At each end of a pallet shuttle a member carries two wheels and slides up and down by 30 mm. 400 a year. Lowered position, in mm: x across from the middle, y up.

- Wheel housings, outside: 72 pilot, 96 flange, four M6 on 84, at (±365, 76). 4.5 kN upward each, 28 outside the outer face.
- Rail carriages, inside: four M6, 35 square, at (±294, 82.5).
- Hardened tracks, inside, 62 × 22, centred at (±168, 44): M10 at ±11, 6 mm dowels at ±24. Rollers press them down at x ±151, 5 kN each.
- Spring lugs, outside: M6 at (±252 ±15, 132).
- Fixed floor tongues, top y 45, x 212 to 268, both sides: stop 2 mm below the lowered position.
- Fixed 20 mm conduits pass at (±232, 98).
- Between carriages and turning wheels: 17 mm.
- Nothing below y 30.

Everything bolts to one of two parallel faces, so a flat plate does it: 15 mm S355, laser cut, with bores, holes and dowel slots milled in one set-up. It leaves 2 mm to the turning wheels. The carriages' screw heads are sunk into it.

The plate spans y 33 to 140 and ends in 50 mm radii round the housings. Its lower edge has two notches, up to y 47, that sit over the tongues and form the lower stop. The conduits stand still, so each gets an upright slot 24 mm wide with 32 mm between its end centres: the stroke of 30 mm and the 2 mm down to the lower stop. With 30 mm, the slot's upper end would touch the conduit just as the plate reaches its lower stop, and the conduit could take the stop's load. The longer slot keeps 2 mm clear there.

Notch and slot lie above each other and make the weakest section, at x 232. The wheel bends it with 4.5 kN × 133 mm = 599 N m. The ligaments that remain have 595,000 mm⁴, and the lower edge, 61 mm from their axis, sees 61 MPa from this bending.

Each track gets one reamed hole, at ±144 near the roller, and one slot at ±192 that takes up scatter in the dowels' distance.

The model, in CadQuery:

```python
"""Carrier. Carries two aisle wheels. x across the shuttle, y up, z outward."""

import math
import cadquery as cq

AISLE_RIM_D = 152
AISLE_Y, AISLE_Z = 365, AISLE_RIM_D / 2         # off the rack it stands on its flanges
CHANGE_STROKE = 30
LIFT_STROKE = 40
THROW = (CHANGE_STROKE + LIFT_STROKE) / 2
HALF_W = 500
FLOOR_Z, FLOOR_T = 37, 8
FLOOR_TOP = FLOOR_Z + FLOOR_T
PLATE_T = 15                                    # bulkheads, carriers and lift beams
DOWEL = (6, 20)
DOWEL_SLOT = 2                                  # the straight of the slot for a pair's second dowel
HOUSING_D = 72
HOUSING_FLANGE_D = 96
HOUSING_PCD = 84
SLIP = 0.04
LEAD_IN = 0.5
CRANK_Z = 106
ROLLER_D = 32
TRACK, TRACK_Y, TRACK_PITCH, TRACK_DOWEL_PITCH = (62, 22, 16), 168, 22, 48
TRACK_TOP = CRANK_Z - THROW - ROLLER_D / 2
CARRIER_BOTTOM, CARRIER_TOP = TRACK_TOP - TRACK[1], 140
GUIDE_Y = 294
CARRIAGE = (48, 91)
CARRIAGE_PITCH = 35
CARRIAGE_Z = FLOOR_Z + CARRIAGE[1] / 2
SPRING_Y = 252
SPRING_LUG_Z = 132
SPRING_LUG_PITCH = 30
TONGUE_YS = (212, 268)
OVERTRAVEL = 2
END_PORT = (232, 98)
PORT_D = 24
CLEARANCE = {3: 3.4, 4: 4.5, 5: 5.5, 6: 6.6, 8: 9, 10: 11}
COUNTERBORE = {6: (11, 6.5), 8: (14, 8.5)}


def grid(width, height, x=0, y=0):
    """The corners of a rectangle about (x, y); two points if one side is 0."""
    return sorted({(x + i * width / 2, y + j * height / 2) for i in (-1, 1) for j in (-1, 1)})


def polar(r, angle, x=0, y=0):
    return x + r * math.cos(math.radians(angle)), y + r * math.sin(math.radians(angle))


def ring(pcd, count=4, start=45, x=0, y=0):
    return [polar(pcd / 2, start + 360 * k / count, x, y) for k in range(count)]


def both(half):
    """Points and their mirror images, in order round an outline."""
    return [*half, *((-x, y) for x, y in reversed(half))]


TRACK_Z = TRACK_TOP - TRACK[1] / 2
DOWEL_X = TRACK_Y - TRACK_DOWEL_PITCH / 2       # the round hole lies under the roller
DOWEL_SLOT_X = TRACK_Y + TRACK_DOWEL_PITCH / 2

below = cq.Workplane("XY").rect(2 * HALF_W, 2 * CARRIER_BOTTOM).extrude(PLATE_T)
windows = (
    cq.Workplane("XY")
    .pushPoints(both([(sum(TONGUE_YS) / 2, CARRIER_BOTTOM)]))
    .rect(TONGUE_YS[1] - TONGUE_YS[0] + 8, 2 * (FLOOR_TOP + OVERTRAVEL - CARRIER_BOTTOM))
    .extrude(PLATE_T)
    .edges("|Z").fillet(3)
)

carrier = (
    cq.Workplane("XY")
    .polyline(both([(AISLE_Y, CARRIER_BOTTOM), (AISLE_Y, AISLE_Z + HOUSING_FLANGE_D / 2), (GUIDE_Y, CARRIER_TOP)]))
    .close()
    .extrude(PLATE_T)
    .pushPoints(both([(AISLE_Y, AISLE_Z)]))
    .circle(HOUSING_FLANGE_D / 2 + 2)
    .extrude(PLATE_T)
    .cut(below)
    .cut(windows)
)

# the conduits stand still in these slots, clear at the lower stop too
carrier = (
    carrier.faces(">Z").workplane(origin=(0, 0, 0))
    .pushPoints(both([(END_PORT[0], END_PORT[1] + (OVERTRAVEL - CHANGE_STROKE) / 2)]))
    .slot2D(CHANGE_STROKE + OVERTRAVEL + PORT_D, PORT_D, 90)
    .cutBlind(-PLATE_T)
)

carrier = (
    carrier.faces(">Z").workplane(origin=(0, 0, 0))
    # housings
    .pushPoints(both([(AISLE_Y, AISLE_Z)]))
    .cskHole(HOUSING_D, HOUSING_D + 2 * LEAD_IN, 90)
    # housing screws
    .pushPoints(both(ring(HOUSING_PCD, 4, 45, AISLE_Y, AISLE_Z)))
    .hole(6)
    # carriages
    .pushPoints(both(grid(CARRIAGE_PITCH, CARRIAGE_PITCH, GUIDE_Y, CARRIAGE_Z)))
    .cboreHole(CLEARANCE[6], *COUNTERBORE[6])
    # tracks
    .pushPoints(both(grid(TRACK_PITCH, 0, TRACK_Y, TRACK_Z)))
    .hole(CLEARANCE[10])
    # dowels
    .pushPoints(both([(DOWEL_X, TRACK_Z)]))
    .cskHole(DOWEL[0], DOWEL[0] + 2 * LEAD_IN, 90)
    # spring lugs
    .pushPoints(both(grid(SPRING_LUG_PITCH, 0, SPRING_Y, SPRING_LUG_Z)))
    .hole(6)
    # dowel slots
    .pushPoints(both([(DOWEL_SLOT_X, TRACK_Z)]))
    .slot2D(DOWEL_SLOT + DOWEL[0] + SLIP, DOWEL[0] + SLIP)
    .cutBlind(-PLATE_T)
)

# lead-in of the dowel slots
carrier = (
    carrier.faces(">Z").edges()
    .filter(lambda e: math.hypot(abs(e.Center().x) - DOWEL_SLOT_X, e.Center().y - TRACK_Z) < DOWEL[0])
    .chamfer(LEAD_IN)
)

result = carrier
```
